This part holds the travel motor of a sampler's belt drive on its beam. Take the middle of the motor's face as datum, with x toward the motor, y up from the beam and z away from the idler. The motor has a 22 mm pilot, 2 mm high, and four M3 threads on a 32 mm circle at 45°. Its pulley's 13 mm hub ends at x = -6.5, and the belt runs at x = -16 with a pull of up to 90 N toward the idler.

The beam's seat is at y = -34, with a datum flank 1.5 mm high at x = -8. M4 screws come up through it at x = -4, z = -20 and 15, and a 3 mm dowel stands 4 mm out at z = -3. A shelf lies on top at z = 24, with M3 screws at x = -4, y = ±16. A rubber buffer with a 3 mm stem sits at y = -18, z = -30 and may take 45 N. Yearly need: 800.

Everything here refers to one upright wall, so I mill it from 6061 plate, 8 mm thick, which fills the space between the datum flank and the motor's face.

The belt tips it with 90 x 34 = 3060 N mm. About the lower edge the far M4 screw has a 45 mm lever and feels 68 N, so the foot needs no gusset. The flank already locates the wall in x. The dowel therefore enters a slot 3.6 mm long in x and 3.02 mm wide, and locates it along the belt only; a round hole would fight the flank.

The 22 mm bore runs right through, because the pulley's hub reaches 1.5 mm into it. The motor's screws sit in counterbores 3.3 mm deep, so no head stands out on the belt's side. Shelf threads go into the top edge, and the buffer's stem into a blind hole in the lower one, straight in the carriage's path.

The model, in CadQuery:

```python
"""Motor bracket."""

from math import radians, tan
import cadquery as cq

THREADS = {3: (0.5, 3.4, 5.5, 2.5, 6.2), 4: (0.7, 4.5, 7, 3, 7.6)}
DOWEL_D, DOWEL_L = 3, 8
DOWEL_SLOT, DOWEL_SLOT_DEPTH = (3.6, DOWEL_D + 0.02), DOWEL_L / 2 + 0.5  # where a datum face or another dowel locates a piece in x, a dowel bears on the flanks of a slot
FOAM_T, PLATE_T = 3, 3
BEAM_T = 8
FOOT_T = 6
BEAM_Y = FOAM_T + PLATE_T
SEAT_Y = BEAM_Y + BEAM_T
TRAVEL, OVERRUN = 160, 2
BUFFER_H = 3
BUFFER_STEM = (3, 4)
BUFFER_Y = 30
PILOT_D = 22
MOTOR_AT = (57, 48, 285)  # middle of its front face
MOTOR_PCD = 32
BRACKET_T = 8
LIFT_Z = 40
CARRIAGE_Z = (FOOT_T + BUFFER_H + OVERRUN - LIFT_Z, 50)
BRACKET_Z = (LIFT_Z + CARRIAGE_Z[1] + TRAVEL + OVERRUN + BUFFER_H - MOTOR_AT[2], 24)
BRACKET_BACK, BRACKET_SCREWS, BRACKET_DOWEL = 24, (-20, 15), -3
SHELF_SCREWS = (-16, 16)
BRACKET_FOOT = SEAT_Y - MOTOR_AT[1]


def drilled(d, depth, tap_drill=None, tap_depth=None):
    """The cutter of a blind hole down -z: chamfered mouth, bore and drill point."""
    profile = [(0, 0), (d / 2 + 0.2, 0), (d / 2, -0.2), (d / 2, -depth)]
    r, bottom = d / 2, depth
    if tap_drill:
        r, bottom = tap_drill / 2, tap_depth
        profile += [(r, -depth), (r, -bottom)]
    profile.append((0, -bottom - r * tan(radians(20))))
    return cq.Workplane("XZ").polyline(profile).close().revolve(360, (0, 0, 0), (0, 1, 0)).val()


def tapped(m, depth):
    """The cutter of a blind tapped hole, drilled three pitches deeper than its thread."""
    pitch = THREADS[m][0]
    return drilled(m, depth, m - pitch, depth + 3 * pitch)


low, high = BRACKET_Z
middle = -BRACKET_T / 2

bracket = (
    cq.Workplane("YZ")
    .polyline([(BRACKET_FOOT, low), (-6, low), (BRACKET_BACK, -17), (BRACKET_BACK, high), (BRACKET_FOOT, high)])
    .close()
    .extrude(-BRACKET_T)
)
for y, z, radius in ((-6, low, 5), (BRACKET_BACK, -17, 8), (BRACKET_BACK, high, 2)):
    bracket = bracket.edges(cq.selectors.NearestToPointSelector((middle, y, z))).fillet(radius)

# dowel slot
bracket = bracket.cut(
    cq.Workplane("XZ", origin=(middle, BRACKET_FOOT, BRACKET_DOWEL))
    .slot2D(*DOWEL_SLOT)
    .extrude(-DOWEL_SLOT_DEPTH)
)

# motor
bracket = (
    bracket.copyWorkplane(cq.Workplane("ZY", origin=(-BRACKET_T, 0, 0)))
    .polarArray(MOTOR_PCD / 2, 45, 360, 4)
    .cboreHole(THREADS[3][1], THREADS[3][4], 3 + 0.3)
)

# pilot
bracket = (
    bracket.copyWorkplane(cq.Workplane("YZ"))
    .pushPoints([(0, 0)])
    .cskHole(PILOT_D, PILOT_D + 1, 90)
)

# beam
beam_hole = tapped(4, 8)
bracket = (
    bracket.copyWorkplane(cq.Workplane("XZ", origin=(middle, BRACKET_FOOT, 0)))
    .pushPoints([(0, z) for z in BRACKET_SCREWS])
    .cutEach(lambda loc: beam_hole.moved(loc), True)
)

# shelf
shelf_hole = tapped(3, 7)
bracket = (
    bracket.copyWorkplane(cq.Workplane("XY", origin=(middle, 0, high)))
    .pushPoints([(0, y) for y in SHELF_SCREWS])
    .cutEach(lambda loc: shelf_hole.moved(loc), True)
)

# buffer
buffer_hole = drilled(BUFFER_STEM[0], BUFFER_STEM[1] + 1)
bracket = (
    bracket.copyWorkplane(cq.Workplane("YX", origin=(middle, BUFFER_Y - MOTOR_AT[1], low)))
    .pushPoints([(0, 0)])
    .cutEach(lambda loc: buffer_hole.moved(loc), True)
)

result = bracket
```
